A steerable fork is needed to carry a model aircraft's nose wheel, three a year. Take as datum the kingpin's axis and the fork's top face. A metal sleeve, 14 mm in diameter and 14 mm long, passes down the axis, is glued into the fork and is clamped between 24 mm flanges. The kingpin's nut sits under the lower one, and the kingpin ends 27 mm below the datum. The wheel is 70 mm in diameter and 26 mm wide; with its spacers it fills 32 mm between the fork's inner faces. Its 5 mm axle lies 66 mm below the datum and 3 mm ahead of it. A steering rod of 2 mm wire attaches 30 mm to the side of the axis, level with the top, and can pull with 67 N. The fork turns 25 degrees each way. A hard landing brings about 87 N upward and 46 N sideways at the tyre.

Crown, arms and steering lever make one awkward shape, so at three a year I print them together in PETG. The fork is printed solid, lying on its front. Its layers then run along the arms and across the crown, and bending does not pull them apart.

The crown is 14 mm thick, equal to the sleeve's length, so the clamp tightens on metal instead of squeezing plastic. It leaves 17 mm above the tyre; the kingpin's nut and end take 13 mm of that, and 4 mm stays clear.

The arms are 5 mm thick and taper from 27 mm wide to a 14 mm eye. With the axle clamped, a 46 N side load bends each arm with about 23 N x 26 mm = 600 N mm, or 10 MPa near the eye.

The steering lever is a 5 mm thick bar, 114 mm across. Holes at 30, 40 and 50 mm on both sides allow slower steering if the aircraft proves twitchy.

CAD program (build123d, mm):

```python
"""Nose fork."""

import math
from collections import namedtuple
from functools import cache
from build123d import *

PLAY = 0.2
M5_HOLE = 5.3
PLATE_T = 2  # aluminium plates that spread a screw's load on plywood, or keep a bearing in
PITCH = 10  # nose up on its wheels
MAIN_WHEEL_D = 89
NOSE_WHEEL_D = 70
MAIN_AXLE_H = -366
AXLE_LEAD = 12  # the main axles stand ahead of their legs
KINGPIN_LEAD, NOSE_AXLE_LEAD = 4, 3  # kingpin ahead of the leg, axle ahead of the kingpin: with the rake, 3 mm of trail
REAR_SPAR = (320, 29)
ROD_D = 2
Servo = namedtuple("Servo", "length width height shaft flange sunk pitch rows screw arm")
STANDARD = Servo(40, 20, 37, 10, 54, 7.5, 48, (-5, 5), 2.9, 30)  # standard servo, holes 48 x 10
NOSE_LEG_S = -135
FORK_GAP = 32
FORK_ARM = 5
FORK_D = 36
FORK_EYE_R = 7
NECK_L = 1
BLOCK_BOTTOM = -384
SLEEVE_D, SLEEVE_FLANGE = 14, (24, 2)  # takes the kingpin's preload through the crown; the washer under it is as wide
CROWN_T, CROWN, TILLER, TILLER_T = 14, (-16, 11), (114, 11), 5
CROWN_H = BLOCK_BOTTOM - PLATE_T - NECK_L - SLEEVE_FLANGE[1]
SIN, COS = math.sin(math.radians(PITCH)), math.cos(math.radians(PITCH))
DATUM_Z = MAIN_WHEEL_D / 2 + (REAR_SPAR[0] - AXLE_LEAD) * SIN - MAIN_AXLE_H * COS
KINGPIN_S = NOSE_LEG_S - KINGPIN_LEAD
NOSE_AXLE_H = (NOSE_WHEEL_D / 2 - DATUM_Z + (KINGPIN_S - NOSE_AXLE_LEAD) * SIN) / COS
HIGH = (Align.CENTER, Align.CENTER, Align.MAX)
CUT = Mode.SUBTRACT


def span(x0, x1, y0, y1, radius=0):
    """A rectangle by its edges."""
    with BuildSketch() as sketch:
        with Locations(((x0 + x1) / 2, (y0 + y1) / 2)):
            RectangleRounded(abs(x1 - x0), abs(y1 - y0), radius) if radius else Rectangle(abs(x1 - x0), abs(y1 - y0))
    return sketch.sketch


def discs(centres, diameter):
    with BuildSketch() as sketch:
        with Locations(*centres):
            Circle(diameter / 2)
    return sketch.sketch


FORK_W = FORK_GAP + 2 * FORK_ARM


def fork_side(front, rear, top, knee, eye):
    """A fork's side: square down to the knee, then tapering to the eye."""
    y, z = eye
    with BuildSketch() as sketch:
        Polygon((front, top), (front, knee), (y - FORK_EYE_R, z), (y + FORK_EYE_R - 0.6, z - 2.7), (rear, knee), (rear, top), align=None)
        add(discs([eye], 2 * FORK_EYE_R + 0.2))
        add(discs([eye], M5_HOLE), mode=CUT)
    return sketch.sketch


@cache
def make_nose_fork():
    """About the kingpin's axis, with the front toward -y. Heights count from the wing's leading edge, so the top face lies at z = -389."""
    with BuildPart() as part:
        with BuildSketch(Plane.YZ):
            add(fork_side(*CROWN, CROWN_H, CROWN_H - CROWN_T, (-NOSE_AXLE_LEAD, NOSE_AXLE_H)))
        extrude(amount=FORK_W / 2, both=True)
        with BuildSketch(Plane.XZ):
            add(span(-FORK_GAP / 2, FORK_GAP / 2, NOSE_AXLE_H - 20, CROWN_H - CROWN_T, 4))
        extrude(amount=FORK_D, both=True, mode=CUT)
        with BuildSketch(Plane.XY.offset(CROWN_H)):
            SlotOverall(*TILLER)
            add(discs([(side * (STANDARD.arm + 10 * k), 0) for side in (1, -1) for k in range(3)], ROD_D + 0.3), mode=CUT)
        extrude(amount=-TILLER_T)
        with Locations((0, 0, CROWN_H)):
            Cylinder((SLEEVE_D + PLAY) / 2, CROWN_T, align=HIGH, mode=CUT)
    return part.part


result = make_nose_fork()
```
